At the bottom of a flume rig, one plate must hold a paddle's pivot pin and the two brackets of its centring springs at exact distances.

Datum: pivot axis, top of the frame rail that the plate lies on.

- Rail: 20 wide along x, centred on y 0, with a slot for M5 nuts. It runs from x -260 to 80. The frame's brackets use M5 x 10 screws with 4.5 under the head; use the same.
- Pin: 24 foot with a central M5 thread from below. Its foot seats at height 5.
- Spring brackets: feet 46 x 21, outer edges at y ±48, centred on x 46, seated at height 6. Each has two 4.5 holes, at x 29 and 63, y ±34.
- The paddle's hub swings from height 10 up, within 44 of the pivot on +x and 38 on -x.
- Loads: 177 N sideways on the pin, at height 13 (75 from a hand on the paddle and 102 from the springs at full swing); 115 N outward on a spring bracket, at height 30.
- Under fresh water. One a year.

Pin and spring brackets share one milled plate, so their 46 mm spacing comes from the machine and not from setting parts along a slot. It is 6 mm 6061-T6, which stands fresh water.

The outline is a cross: a stem 32 wide along the rail, and a head 48 x 96 under the brackets.

The pin's foot drops into a 24 pocket, 1 deep, which locates it. An M5 countersunk screw holds it from below, flush with the rail.

Two M5 screws hold the plate to the slot at x -43 and 71, outside the hub's reach. Their spot faces are 1.5 deep, which leaves the 4.5 that the frame's screws need. Four M4 threads take the brackets.

A spring bends the head with 115 N × 27 mm = 3.1 N m. Across 48 x 6, less two threads, that is 13 MPa.

The part in CadQuery (millimetres):

```python
"""Lower pivot plate."""

import cadquery as cq

clearance = {3: 3.4, 4: 4.5, 5: 5.5}
sunk_head = {3: (6.72, 2), 4: (8.96, 2.5), 5: (11.2, 3)}  # ISO 10642: across, key
bracket_base = 4.5
plate_t = 6
corner_r = 4
spot_d, spot_depth = 10, plate_t - bracket_base  # lets one length of screw serve brackets and plates
spindle_x = 418
module = 1.5
teeth = {"Sector": 148, "Lower pinion": 36, "Upper pinion": 41, "Idler": 22}
pitch_r = {name: module * z / 2 for name, z in teeth.items()}
gear_centres = pitch_r["Sector"] + pitch_r["Lower pinion"]
pivot_x = spindle_x - gear_centres
pin_collar_d = 24
pin_sunk = 1
stem_w = 32
slide_x = 326
slide_span = 96
stand_screw_x = 17
stand_screw_y = 14
lower_plate_x0, lower_plate_x1, lower_screws_x, lower_head_w = -52, 79, (-43, 71), 48  # from the pivot


def both_sides(points):
    """An outline from its half on the -y side."""
    return points + [(x, -y) for x, y in reversed(points)]


stand_x = slide_x - pivot_x
stand_holes = [(stand_x + u * stand_screw_x, v * (slide_span / 2 - stand_screw_y)) for v in (-1, 1) for u in (-1, 1)]
lower_plate_holes = [(x, 0) for x in lower_screws_x]


def lower_plate_section():
    x0, x1, y0, y1 = stand_x - lower_head_w / 2, stand_x + lower_head_w / 2, -stem_w / 2, -slide_span / 2
    return both_sides([(lower_plate_x0, y0), (x0, y0), (x0, y1), (x1, y1), (x1, y0), (lower_plate_x1, y0)])


size = 4

plate = (
    cq.Workplane("XY")
    .polyline(lower_plate_section())
    .close()
    .extrude(plate_t)
    .edges("|Z")
    .fillet(corner_r)
    .faces(">Z")
    .workplane(origin=(0, 0, 0))
    .circle(pin_collar_d / 2)
    .cutBlind(-pin_sunk)  # H7 for a pin's collar
    .faces("<Z")
    .workplane(origin=(0, 0, 0))
    .cskHole(clearance[5], sunk_head[5][0], 90)
    .faces(">Z")
    .workplane(origin=(0, 0, 0))
    .pushPoints(lower_plate_holes)
    .cboreHole(clearance[5], spot_d, spot_depth)
    .faces(">Z")
    .workplane(origin=(0, 0, 0))
    .pushPoints(stand_holes)
    .hole(size)  # tapped
)

result = plate
```
